Three identical foils, stacked, form the moving wall of a gas valve, so 9,000 are needed a year. The lowest touches silane or nitrogen, from vacuum to 10 bar. Heights are from the underside of the stack's clamped edge. The edge sits in a 26.1 mm chamber, between a round bead on a 25 mm circle below and a flat ring from 24.5 mm outward above.

A loose button with a crown of 50 mm radius presses the middle down. Its tip stands at 0.65 mm when the valve is shut, with the stack on a seat edge 7.3 mm across at 0.48 mm, and at 1.40 mm when open. Nothing pulls the stack up: it has to follow the button by itself, for a million cycles.

Each foil is a shallow dome that acts as its own return spring. It rises 1.1 mm over a 24 mm span; with three thicknesses of 0.1 mm the free stack just reaches the open button at 1.40 mm.

Thickness is settled by bending. The crown turns a dome of 66 mm radius into a bowl of 50 mm: 276,000 × 0.05 × (1/66 + 1/50) = 485 MPa. That leaves room for stretching in hard 301 strip, which yields at about 1,200 MPa; fatigue life still needs a test.

The rim is flat for the clamp, and a 2 mm radius blends it into the dome. There are no holes. An oversize blank is gripped and stretched past its final height, since hard strip springs back, then restruck, trimmed to 26 mm, aged and polished. All three come from one tool and one lot, so only one part is stocked.

The model, in CadQuery:

```python
"""Wetted diaphragm. A dome spring, drawn free: it stands 0.75 mm into the shut button, which bends it onto the seat"""

import math

import cadquery as cq

RIM_D = 26
RIM_BORE = 24
FOIL = 0.1
DOME = 1.1
DOME_BLEND = 2


def dome_line(z, rise=DOME):
    """The points of a diaphragm's face from its apex out to the flat rim at z."""
    radius = ((RIM_BORE / 2) ** 2 + rise**2) / (2 * rise)
    # The blend's centre stands DOME_BLEND above the rim and clear of the dome
    angle = math.acos((radius + DOME_BLEND - rise) / (radius + DOME_BLEND))
    blend_x = (radius + DOME_BLEND) * math.sin(angle)

    def on_dome(a):
        return (radius * math.sin(a), z + rise - radius * (1 - math.cos(a)))

    def on_blend(a):
        return (blend_x - DOME_BLEND * math.sin(a), z + DOME_BLEND * (1 - math.cos(a)))

    return on_dome(0), on_dome(angle / 2), on_dome(angle), on_blend(angle / 2), on_blend(0)


apex, dome_mid, blend_start, blend_mid, blend_end = dome_line(0)
top_apex, top_dome_mid, top_blend_start, top_blend_mid, top_blend_end = dome_line(FOIL)

diaphragm = (
    cq.Workplane("XZ")
    .moveTo(*apex)
    .threePointArc(dome_mid, blend_start)
    .threePointArc(blend_mid, blend_end)
    .lineTo(RIM_D / 2, 0)
    .lineTo(RIM_D / 2, FOIL)
    .lineTo(*top_blend_end)
    .threePointArc(top_blend_mid, top_blend_start)
    .threePointArc(top_dome_mid, top_apex)
    .close()
    .revolve(360, (0, 0, 0), (0, 1, 0))
)

result = diaphragm
```
